A flat sheet guard, 1,990 mm long, covers the chains of a roller conveyor; one long edge lies on the roller bearings' housings, 489 mm above the floor. Its other edge needs a support at that height on a housing's sheet wall, whose face is 358 mm from the vehicle's centreline. The guard is unscrewed from above for chain service, and the highest chain plates run 15 mm below it. The outer chains run 331 to 351 mm from the centreline, with their joining links' clips towards the wall; the housing can be lifted off. Forty supports a year are enough.

The room under the guard is shallow, so the support has to be thin yet still hold a thread. A flat bar of 20 x 5 mm does both: its underside stays about 10 mm above the chain, and 5 mm gives an M5 screw six turns. But at its full width the bar would reach 13 mm over the outer chains and hide their clips, and to open those chains the housing would have to come off as well as the guard. So it has four openings, each 160 mm long, over the middles of these chains' upper runs, 203 and 610 mm to either side of its own middle. Only a strip of 4 mm stays along the wall there. The guard's edge still rests on 2 mm of it, and between strip and clips there is a gap of over 2 mm, through which a joining link's plate, 1.6 mm thick, can be lifted out.

At 1,980 mm it carries the guard along almost its whole length. Five tapped holes, 470 mm apart on the bar's middle line, hold the sheet down, so the screws are few but the long edge can't lift.

I have it laser-cut from 5 mm S235 plate, openings included. The narrow strips bend easily, so it is clamped straight against the wall and then welded to it, with short stitches under its full-width lengths only, which keeps the openings free of beads. They run along its underside, since the guard's edge comes within 2 mm of the wall and would ride up on a bead on top. It needs no bending, and between the openings the bar stiffens the thin wall behind it. The threads are cut after welding, when heat can no longer distort them.

CAD program (CadQuery, mm):

```python
"""Guard ledge. y is measured from the vehicle's centreline; z = 0 is the ledge's top, 489 above the floor."""

import cadquery as cq

WEB = 5
X_END = 1000
LEDGE_W = 20
HOUSING_IN = 358
GUARD_SCREWS = [(k * 470, HOUSING_IN - LEDGE_W / 2) for k in range(-2, 3)]
CHAIN_X = (-609.6, -203.2, 203.2, 609.6)  # middles of the outer chains' upper runs
OPENING_L, STRIP_W = 160, 4  # the strip still carries the guard's edge

ledge = (
    cq.Workplane("XY")
    .center(0, HOUSING_IN - LEDGE_W / 2)
    .rect(2 * (X_END - 10), LEDGE_W)
    .extrude(-WEB)
)

# the joining links' clips are reached through these
openings = (
    cq.Workplane("XY")
    .pushPoints([(x, HOUSING_IN - (LEDGE_W + STRIP_W) / 2) for x in CHAIN_X])
    .rect(OPENING_L, LEDGE_W - STRIP_W)
    .extrude(-WEB)
)

screw_holes = cq.Workplane("XY").pushPoints(GUARD_SCREWS).circle(5 / 2).extrude(-WEB)

result = ledge.cut(openings).cut(screw_holes)
```
